An arm tube carries a drone's motor and its leads, and since arms get broken it should be cheap stock; 1,200 are needed a year. It sits in two bores of 25.1 mm whose shoulders are 321 mm apart, and M2 screws key it from above and below at 13 and 295.5 mm from the inner shoulder, so that the motor stands level. The inner bore supports it for 33 mm; the motor, 364 mm from the inner shoulder, lifts with up to 47 N in repeated bursts and may be pushed down with 100 N.

Bending at the inner support decides the section. The motor is 364 - 33 = 331 mm beyond it, so 47 N makes 15.6 N m. A 25 x 23 mm tube has a section modulus of 435 mm³ and sees 36 MPa; a push of 100 N makes it 76 MPa for a moment, which needs a test.

Phenolic laminate tube is cheap and simply sawn to length, but it is too weak here. It breaks at some 50 to 80 MPa in tension and stands only about 20 MPa under repeated load, so bursts at 36 MPa could crack the arm in flight, and the 100 N push could snap it. It is also soft: at 7 GPa the motor would rise about 15 mm at full thrust. A 2 mm wall would stiffen it but add 30 g an arm, far from the hub, and still see 20 MPa at each burst, so I stay at 1 mm and choose stock carbon-fibre tube of the same 25 x 23 mm, with most fibres lengthwise and the rest around it, which keep the clamps and key screws from splitting it. That stands several hundred MPa, and at about 60 GPa the motor rises less than 2 mm. It costs more than phenolic and weighs about 5 g more an arm. Carbon also conducts, so the sawn ends and the holes are smoothed, lest they chafe through the motor's leads.

The length is 320.5 mm. The tube seats at its inner end and keeps 0.5 mm free at the outer one, so it never holds the two fittings apart. Both 2.2 mm cross holes are drilled in one jig, because any twist between them would tilt the motor.

CAD program (FreeCAD, mm):

```python
"""Arm tube, of stock carbon-fibre tube with most fibres lengthwise. z runs outward from the inner shoulder, and x points down."""

import math
import FreeCAD as App
import Part
from FreeCAD import Vector

CLEAR = {2: 2.2, 2.5: 2.7, 3: 3.2}
KEY = 2  # the radial screws that key an arm tube against twisting
WHEELBASE = 1080
PIVOT_R = 170
DIHEDRAL = 5
ARM_D, ARM_UP = 25, 4
TUBE_WALL = 1
SLEEVE_SEAT = 9
SLEEVE_SCREW = 22
MOUNT_TOP = 13
MOUNT_X = round((WHEELBASE / 2 - PIVOT_R) / math.cos(math.radians(DIHEDRAL)) + (ARM_UP + MOUNT_TOP) * math.tan(math.radians(DIHEDRAL)))
COLLAR_SEAT = -43
COLLAR_SCREW = -68.5
END_PLAY = 0.5  # a tube seats in its socket and stops short of the collar's floor
ARM_L = MOUNT_X + COLLAR_SEAT - SLEEVE_SEAT - END_PLAY
ARM_HOLES = (SLEEVE_SCREW - SLEEVE_SEAT, MOUNT_X + COLLAR_SCREW - SLEEVE_SEAT)


def tube(d, wall, length):
    return Part.makeCylinder(d / 2, length).cut(Part.makeCylinder(d / 2 - wall, length))


part = tube(ARM_D, TUBE_WALL, ARM_L)
for z in ARM_HOLES:
    part = part.cut(Part.makeCylinder(CLEAR[KEY] / 2, 2 * ARM_D, Vector(-ARM_D, 0, z), Vector(1, 0, 0)))

result = part
Part.show(result)
```
